The front end of a small aircraft's fuselage needs a piece that carries the removable nose and guides a sliding equipment tray; 150 are needed a year. Measured from the centre of the front face, the fuselage shell has an outside radius of 57 mm and a 1.6 mm wall; 180 mm aft its radius is 58 mm and its axis lies 5 mm higher. The nose has a 98 mm opening and four M4 screws on a 96 mm circle, at 45° to the vertical, and its camera pulls with up to 147 N aft, 98 mm below the axis. The tray is 104 mm wide, 2 mm thick and 192 mm long, goes in from the front with its top face 8 mm below the axis, and ends against a bulkhead.

The tray is wider than the nose's opening, so its guides must run right through the front flange. Flange, rails and screw bosses in one piece suit sintered PA12, which needs no tool.

The flange is 4 mm thick. Behind it a 2 mm band runs 10 mm along the shell for bonding, with 0.1 mm left for epoxy. The rails reach 180 mm aft of the front face and follow the shell. Their slots are 2.3 mm high for the 2 mm tray, which engages 3 mm on each side.

The camera's pull makes 147 × 0.098 = 14.4 N m. Screw rows 68 mm apart turn that into about 106 N on each of two screws. Each boss is 12 mm across and 9 mm deep, and takes a heat-set M4 insert 8 mm long. Over the insert's surface of 126 mm² the shear is under 1 MPa.

The model, in build123d:

```python
"""Nose ring. Flange for the nose, with the rails of the avionics tray.

X points right, Y forward, Z up. The centre of the front face lies at (0, 65, -14).
"""

import math
from functools import cache
from build123d import *

GAP = 0.3  # play of the tray in its slots, at each side and above
CUT, KEEP = Mode.SUBTRACT, Mode.INTERSECT
LEFT = (-1, 0, 0)
FORE = (0, 1, 0)
UP = (0, 0, 1)
DOWN = (0, 0, -1)
HULL_ROWS = [(-645, 25, 0), (-620, 29, 0), (-580, 38, 0), (-540, 47, 0), (-490, 54.5, 0), (-420, 58, 0),
             (-280, 58, -2), (-160, 58, -7), (-50, 58, -12), (65, 57, -14)]  # station, radius, height of the centre
WALL = 1.6
LINING = WALL + 0.1
FLANGE_T = 2
TAIL_Y, FRONT_Y = HULL_ROWS[0][0], HULL_ROWS[-1][0]
TRAY_FRAME_Y = -127
TRAY_T = 2
TRAY_Z, TRAY_HALF = -22, 52
NOSE_Z = HULL_ROWS[-1][2]
NOSE_BORE = 98
NOSE_CIRCLE = 96


def at(origin, z=UP, x=None):
    """The place whose Z axis points along z."""
    return Plane(origin=origin, x_dir=x, z_dir=z).location


def circle_of(diameter, turns=(45, 135, 225, 315)):
    return [(diameter / 2 * math.cos(math.radians(t)), diameter / 2 * math.sin(math.radians(t))) for t in turns]


def around(middle, size):
    return middle - size / 2, middle + size / 2


def block(xs, ys, zs):
    """A box between pairs of limits; a single number is a size about zero."""
    limits = [sorted(v) if isinstance(v, tuple) else around(0, v) for v in (xs, ys, zs)]
    return Solid.make_box(*(b - a for a, b in limits), Plane(tuple(a for a, _ in limits)))


def rod(diameter, start, direction, length):
    return Solid.make_cylinder(diameter / 2, length, Plane(origin=start, z_dir=direction))


def hull_at(y):
    """Radius and centre height at a station, on a smooth curve through the rows."""
    k = max(i for i, row in enumerate(HULL_ROWS[:-1]) if i == 0 or row[0] <= y)
    step = HULL_ROWS[k + 1][0] - HULL_ROWS[k][0]
    t, sizes = (y - HULL_ROWS[k][0]) / step, []
    for column in (1, 2):
        rates = [(b[column] - a[column]) / (b[0] - a[0]) for a, b in zip(HULL_ROWS, HULL_ROWS[1:])]
        slopes = [rates[0], *(2 * p * q / (p + q) if p * q > 0 else 0 for p, q in zip(rates, rates[1:])), rates[-1]]
        a, b = HULL_ROWS[k][column], HULL_ROWS[k + 1][column]
        sizes.append(a + t * t * (3 - 2 * t) * (b - a) + step * t * (1 - t) * ((1 - t) * slopes[k] - t * slopes[k + 1]))
    return sizes


@cache
def hull(inset=0.0):
    """The fuselage's body; it runs a little past both ends."""
    stations = [TAIL_Y - 5 + (FRONT_Y - TAIL_Y + 10) * k / 14 for k in range(15)]
    return Solid.make_loft([Wire.make_circle(hull_at(y)[0] - inset, Plane(origin=(0, y, hull_at(y)[1]), x_dir=(-0.2, 0, -1), z_dir=FORE)) for y in stations])


NOSE = at((0, FRONT_Y, NOSE_Z), FORE, LEFT)


def paired(*solids):
    return [*solids, *(s.mirror(Plane.YZ) for s in solids)]


def flanges(*regions):
    """Strips along the shells' inside, by which a frame is bonded."""
    return [s for region in regions for s in region.cut(hull(LINING + FLANGE_T)).solids()]


with BuildPart() as ring:
    add([block(130, (FRONT_Y - 4, FRONT_Y), 160), *flanges(block(130, (FRONT_Y - 14, FRONT_Y - 2), 160))])
    add(NOSE * rod(NOSE_BORE, (0, 0, 0), DOWN, 5), mode=CUT)
    add([NOSE * rod(12, (x, y, 0), DOWN, 9) for x, y in circle_of(NOSE_CIRCLE)])
    add([NOSE * rod(5, (x, y, 0), DOWN, 9) for x, y in circle_of(NOSE_CIRCLE)], mode=CUT)
    add(paired(block((TRAY_HALF - 3, 70), (TRAY_FRAME_Y + 12, FRONT_Y - 2), around(TRAY_Z - 0.85, 6))))
    add(block(2 * (TRAY_HALF + GAP), (TRAY_FRAME_Y, FRONT_Y), (TRAY_Z - TRAY_T, TRAY_Z + GAP)), mode=CUT)
    add(hull(LINING), mode=KEEP)

result = ring.part
```
